Needed: the top of a fan tray's box, 4,000 a year, which also carries the control board. Measure x from the centre line, y back from the lid's front edge, and depth down from its top.

- The box is 232.6 mm wide and 109.7 mm long here; the top must stay smooth, as it slides in a bay.
- Side walls: inner faces at x = ±115.1; one M3 screw through each at y = 102.7, depth 8.8.
- Rear sheet: inner face at y = 108.5, 204 mm wide, reaching to 0.5 mm below the top. M3 screws at x = 0 and ±80, depth 8.8. It passes on a 30 N connector thrust.
- Fan plate's flange under the front edge: M3 nuts at x = ±99, y = 6.2; 3.4 mm locating holes at x = ±82, y = 10.7.
- Board: four M3 posts, 4.2 mm shank, at (-104, 95.7), (-15, 95.7), (72, 95.7) and (0, 68.7).
- Dry indoor air.

Three neighbours are screwed on from the sides and rear, so the lid needs something for their screws to bite into. I fold a 14 mm flange down at each side and at the rear, in 1.2 mm zinc-coated DX51D. Clinch nuts go into 4.2 mm holes 8.8 mm down, which leaves 5.2 mm from each hole's centre to the flange's edge.

The rear flange lies inside the rear sheet, so the connector's thrust pushes the sheet against it and does not hang on the screws. Slots 1.6 mm wide part it from the full-length top at either end.

Two pegs, 3 mm across and 0.6 mm high, are half-sheared out of the sheet. They find the fan plate's holes and locate the lid before any screw is in. The front screws are countersunk, so the top stays smooth. The punch makes pegs, holes and outline in one setting, and the coated sheet needs no paint.

The part in OpenSCAD (millimetres):

```openscad
/* Lid, as it lies in the tray: x from the centre line, y back from the tray's face, which is 26.3 before the lid's front edge,
and z up from the box's mid-height, so that the lid's top is at z = 99.8. */

$fn = 96;

W = 233;
H = 200;
D = 136;
T = 1.2;  // sheet
R = 1.2;  // inside bend radius
BEND = T + R;
RIM = 26;  // depth of the tray's front cover
SEAM = 0.3;  // its gap to the lid
FIT = 0.2;  // how far the box stands in from the front cover's outside, a side
BOX_W = W - 2 * FIT;
BOX_H = H - 2 * FIT;
RELIEF = 1.6;
BOX_L = D - RIM - SEAM;  // length of the box behind the cover
BOX_Y = (D + RIM + SEAM) / 2;  // and its middle
LID_FLANGE = 14;
GUSSET_X = 102;
POST_D = 4.2;
BOARD_POSTS = [[-104, 122], [-15, 122], [72, 122], [0, 95]];
SINK_D = 5.5;
SINK_HOLE = 3.8;
CLINCH_HOLE = 4.2;
PEG_D = 3;
PEG_H = 0.6;
PLATE_SCREW_Y = 32.5;
REAR_SCREW_Y = 129;
PLATE_SCREW_X = 99;
LID_SCREW_Z = 91;
PEG_X = 82;
PEG_Y = 37;
BACK_SCREW_X = [-80, 0, 80];

BOTH = [-1, 1];
LID_SEATS = [for (s = BOTH) [s * PLATE_SCREW_X, PLATE_SCREW_Y]];
PEG_SEATS = [for (s = BOTH) [s * PEG_X, PEG_Y]];

EPS = 0.01;
ARC_STEP = 360 / $fn;

// A bend and its leg. The origin is the middle of the sharp outer corner; the flat runs out to it along +x, and the leg hangs down from it.
module flange(width, height) {
    rotate([90, 0, 0])
        linear_extrude(width, center = true)
            polygon(concat(
                [[-BEND - EPS, -T], [-BEND - EPS, 0]],
                [for (a = [90 : -ARC_STEP : 0]) [-BEND + BEND * cos(a), -BEND + BEND * sin(a)]],
                [[0, -height], [-T, -height]],
                [for (a = [0 : ARC_STEP : 90]) [-BEND + R * cos(a), -BEND + R * sin(a)]]
            ));
}

module flat() {
    translate([0, 0, -T])
        linear_extrude(T)
            difference() {
                translate([0, BOX_Y])
                    square([BOX_W - 2 * (T + BEND), BOX_L], center = true);
                translate([0, D])
                    square([2 * GUSSET_X, 2 * (T + BEND)], center = true);
                for (s = BOTH)
                    translate([s * (GUSSET_X + RELIEF / 2), D])
                        hull()
                            for (e = BOTH)
                                translate([0, e * (BEND + 2 * T - RELIEF / 2)])
                                    circle(d = RELIEF);
            }
}

module sheet() {
    flat();
    for (a = [0, 180])
        translate([0, BOX_Y, 0])
            rotate(a)
                translate([BOX_W / 2 - T, 0, 0])
                    flange(BOX_L, LID_FLANGE);

    // The rear flange lies inside the body's rear sheet, and takes the connector's thrust from it
    translate([0, D - T, 0])
        rotate(90)
            flange(2 * GUSSET_X, LID_FLANGE);
}

module wall_holes() {
    translate([0, REAR_SCREW_Y, LID_SCREW_Z])
        rotate([0, 90, 0])
            cylinder(d = CLINCH_HOLE, h = BOX_W, center = true);
}

module back_holes() {
    for (x = BACK_SCREW_X)
        translate([x, D, LID_SCREW_Z])
            rotate([90, 0, 0])
                cylinder(d = CLINCH_HOLE, h = 2 * BEND);
}

// A hole down through the sheet from z = 0
module hole(d) {
    translate([0, 0, -T - EPS])
        cylinder(d = d, h = T + 2 * EPS);
}

module countersunk_hole() {
    hole(SINK_HOLE);
    translate([0, 0, -SINK_D / 2])
        cylinder(r1 = 0, r2 = SINK_D / 2 + EPS, h = SINK_D / 2 + EPS);
}

module lid() {
    difference() {
        translate([0, 0, BOX_H / 2])
            difference() {
                union() {
                    sheet();

                    // Half-sheared pegs locate the lid on the fan plate
                    for (p = PEG_SEATS)
                        translate([p.x, p.y, -T - PEG_H])
                            cylinder(d = PEG_D, h = PEG_H + EPS);
                }
                for (p = PEG_SEATS)
                    translate([p.x, p.y, -PEG_H])
                        cylinder(d = PEG_D, h = PEG_H + EPS);
                for (p = LID_SEATS)
                    translate(p)
                        countersunk_hole();
                for (p = BOARD_POSTS)
                    translate(p)
                        hole(POST_D);
            }
        wall_holes();
        back_holes();
    }
}

lid();
```
